- Closes an underwater vehicle's stern; carries a steering linkage outside and motors inside. Ten a year.
- Fresh or sea water at 20 m: 0.2 MPa on the wet face.
- Radii from the centre:
- Hull ring: 216 mm outside, 180 mm bore, 40 M3 threads on a 210 mm circle. Their screws also bond the bare aluminium plate to the vehicle's anodes.
- Wet face: four blocks, 31 × 24 mm, at radius 74, at 0, 90, 180 and 270°. Each has M5 threads 8 mm inward and outward of its centre, and 4 mm dowels 8 mm to either side.
- Radius 37, at 180 and 270°: a 10 mm shaft with a 22 × 6 mm seal. Its 26 mm bearing enters the dry face by 0.8 mm.
- Dry face, same angles: gear housings centred at radius 50.5, with M3 screws at ±11 radially, ±24 across, and 4 mm dowels ±26 across.
- Centre: 28.95 mm spigot with O-ring; four M3 screws on a 52 mm circle, at 45°.

The plate is a pressure wall first. In 6061-T6, 8 mm thick and held at the rim, it sees 1.24 × 0.2 × (105/8)² = 43 MPa, about double at the central bore, against a yield of 275. The thickness also holds the 6 mm seal seats and the 1 mm bearing recesses, with a 1 mm lip between them that backs each seal.

A laser-cut disc is milled from both sides. Every hole that passes through within the hull's O-ring has its own seal. The hull's O-ring groove, 186 mm inside and 2.3 mm deep for a 3 mm cord, lies within the rim screws. The block screws come from the dry side, and each has a small O-ring groove round it on the wet face. The M3 threads are blind: their core holes, drawn flat-bottomed, stop 1.35 mm short of the water. A drill's 118° point takes 0.75 mm of that; the 0.6 mm left still bears the pressure with ease. Dowel holes are blind too, 4.5 mm deep.

CAD program (build123d, mm):

```python
"""Base plate."""

from math import atan2, cos, degrees, hypot, radians, sin
from build123d import *

PITCH = {2.5: 0.45, 3: 0.5, 4: 0.7, 5: 0.8, 6: 1}
CORE = {2.5: 2.05, 3: 2.5, 4: 3.3, 5: 4.2, 6: 5}
CLEAR = {2.5: 2.7, 3: 3.4, 4: 4.5, 5: 5.5, 6: 6.6}
SUNK_HEAD = {3: 6.72, 5: 11.2}
LEAD_IN = 0.3
DOWEL_HOLE = 4.5
DOWEL_PRESS, DOWEL_SLIP = 3.98, 4.03  # reamed holes that grip a dowel, and that slip over one
PLATE_D = 216
PLATE_T = 8
PLATE_EDGE = 0.5
RIM_PCD, RIM_HOLES, RIM_MOUTH = 210, 40, 4.2
BLIND_THREAD = 5.8  # M3 holes in the dry side
HULL_RING = (186, 3, 4, 2.3)  # O-ring to the hull's flange, inside the rim holes: the groove's inner wall, the cord, the groove's width and depth
LEG_ANGLES = (180, 0, 270, 90)  # the steering linkage's legs: driven, idle, driven, idle
DRIVE_ANGLES = LEG_ANGLES[::2]
BLOCK_R = 74
BLOCK_SCREWS = [(-8, 0), (8, 0)]
BLOCK_DOWELS = [(0, -8), (0, 8)]
SCREW_RING = (7, 1.5, 2, 1.15)  # O-ring in a groove of the plate, round each screw that passes it
PINION_R = 37
SEAL_D, SEAL_W, SEAL_HOLE = 22, 6, 18
SERVO_R = 64
HOUSING_R = (SERVO_R + PINION_R) / 2
HIGH_RECESS = (26.5, 1)  # the upper bearing reaches into the base plate
HOUSING_SCREWS = [(x, y) for x in (-11, 11) for y in (-24, 24)]
HOUSING_DOWELS = [(0, -26), (0, 26)]
NOSE_D = 29
EARS_PCD = 52
DOWN = (Align.CENTER, Align.CENTER, Align.MAX)
CUT = Mode.SUBTRACT


def polar(r, angle):
    return r * cos(radians(angle)), r * sin(radians(angle))


def circle_of(d, count, start=0):
    return [polar(d / 2, start + k * 360 / count) for k in range(count)]


def on_legs(points, r, angles):
    """Points given about a centre at radius r, repeated at each of the angles."""
    return [polar(hypot(r + x, y), a + degrees(atan2(y, r + x))) for a in angles for x, y in points]


def drilled(m, thread):
    """How deep the core hole goes under a blind thread."""
    return thread + 1.5 * PITCH[m] + 0.1


def spin(points, mode=Mode.ADD):
    """Revolves an outline of (radius, z) about Z."""
    with BuildSketch(Plane.XZ, mode=Mode.PRIVATE) as half:
        with BuildLine():
            Polyline(*points, close=True)
        make_face()
    revolve(half.sketch, Axis.Z, mode=mode)


def tap(m, thread):
    """A blind tapped hole at each current location."""
    Hole(m / 2, thread)
    Hole(CORE[m] / 2, drilled(m, thread))


def lead_in(d, size=LEAD_IN):
    """The chamfer at the mouth of a bore, at each current location."""
    Cone(d / 2, d / 2 + size, size, align=DOWN, mode=CUT)


def under(z=0):
    """The underside at height z, as a place to drill from."""
    return Location((0, 0, z), (180, 0, 0))


def from_below(points, z=0):
    return Locations(*[Pos(x, y) * under(z) for x, y in points])


def face_groove(ring):
    """The groove for an O-ring, round each current location."""
    bore, _, width, depth = ring
    with BuildPart(mode=Mode.PRIVATE) as groove:
        spin([(bore / 2, 0), (bore / 2 + width, 0), (bore / 2 + width, -depth), (bore / 2, -depth)])
    add(groove.part, mode=CUT)


def tube(bore, d, length, edge=LEAD_IN):
    """Outline of a ring with all four edges chamfered."""
    a, b = bore / 2, d / 2
    return [(a + edge, 0), (b - edge, 0), (b, edge), (b, length - edge), (b - edge, length), (a + edge, length), (a, length - edge), (a, edge)]


BLOCK_HOLES = on_legs(BLOCK_SCREWS, BLOCK_R, LEG_ANGLES)
TOP_DOWELS = on_legs(BLOCK_DOWELS, BLOCK_R, LEG_ANGLES)
LOW_DOWELS = on_legs(HOUSING_DOWELS, HOUSING_R, DRIVE_ANGLES)
HOUSING_HOLES = on_legs(HOUSING_SCREWS, HOUSING_R, DRIVE_ANGLES)
EAR_HOLES = circle_of(EARS_PCD, 4, 45)
SEAL_HOLES = [polar(PINION_R, a) for a in DRIVE_ANGLES]

with BuildPart() as plate:
    spin([(r, z - PLATE_T) for r, z in tube(NOSE_D, PLATE_D, PLATE_T, PLATE_EDGE)])
    with Locations(*circle_of(RIM_PCD, RIM_HOLES)):
        CounterSinkHole(CLEAR[3] / 2, RIM_MOUTH / 2, counter_sink_angle=90)
    with Locations(*SEAL_HOLES):
        CounterBoreHole(SEAL_HOLE / 2, SEAL_D / 2, SEAL_W)
        lead_in(SEAL_D)
    with Locations(*TOP_DOWELS):
        Hole(DOWEL_PRESS / 2, DOWEL_HOLE)
    with Locations(*BLOCK_HOLES):
        face_groove(SCREW_RING)
    with from_below(SEAL_HOLES, -PLATE_T):
        Hole(HIGH_RECESS[0] / 2, HIGH_RECESS[1])
    with from_below(BLOCK_HOLES, -PLATE_T):
        CounterSinkHole(CLEAR[5] / 2, SUNK_HEAD[5] / 2, counter_sink_angle=90)
    with from_below(LOW_DOWELS, -PLATE_T):
        Hole(DOWEL_SLIP / 2, DOWEL_HOLE)
    with from_below(HOUSING_HOLES + EAR_HOLES, -PLATE_T):
        tap(3, BLIND_THREAD)
    with Locations(under(-PLATE_T)):
        face_groove(HULL_RING)

result = plate.part
```
